The outer side of a robot's upper arm has a round recess through which the shoulder's bolts are tightened. It needs a removable closure that keeps out dust and cutting sparks.

- Recess: 208 mm across at its mouth.
- Flat rim round it: out to about 237 mm, where the casting's edge rounds off.
- Threads in the rim: six M5, 12 mm deep, evenly spaced on a 222 mm circle.
- Bolt heads and a grease plug lie well below the rim.
- No working load, but it moves with the arm and will be knocked in service.
- Cables pass in front, so it should stand out little.
- 300 a year.

Nothing inside reaches the rim, so the closure can be flat: a disc, laser-cut from 3 mm aluminium 5052 and painted. The sheet resists corrosion and needs no forming.

At 236 mm in diameter it laps the recess by 14 mm all round and stops just short of the casting's rounded edge, so no lip hangs over to catch a cable.

Six 5.5 mm holes match the threads. They lie midway across the lap, 7 mm from the disc's edge. At 3 mm the sheet takes a knock across the 208 mm span, and an M5 × 12 screw still has 9 mm of thread below it. The holes are not countersunk; low button heads keep the projection small.

CAD program (FreeCAD, mm):

```python
"""Shoulder cap."""

import math
import FreeCAD as App
import Part
from FreeCAD import Vector

CLEAR = {2.5: 2.9, 3: 3.4, 4: 4.5, 5: 5.5, 6: 6.6, 8: 9, 10: 11, 12: 13.5, 16: 17.5}


def polar(radius, angle, u=0, v=0):
    return u + radius * math.cos(math.radians(angle)), v + radius * math.sin(math.radians(angle))


def circle(diameter, count, first=None, at=(0, 0)):
    """A bolt circle; the holes straddle the u axis unless the first angle is given."""
    return [polar(diameter / 2, (180 / count if first is None else first) + k * 360 / count, *at) for k in range(count)]


recess = 208
CAP_THICK, CAP_LAP = 3, 28

outline = Part.makeCylinder((recess + CAP_LAP) / 2, CAP_THICK)
holes = [
    Part.makeCylinder(CLEAR[5] / 2, CAP_THICK + 2, Vector(x, y, -1))
    for x, y in circle(recess + CAP_LAP / 2, 6)
]

result = outline.cut(holes)
Part.show(result)
```
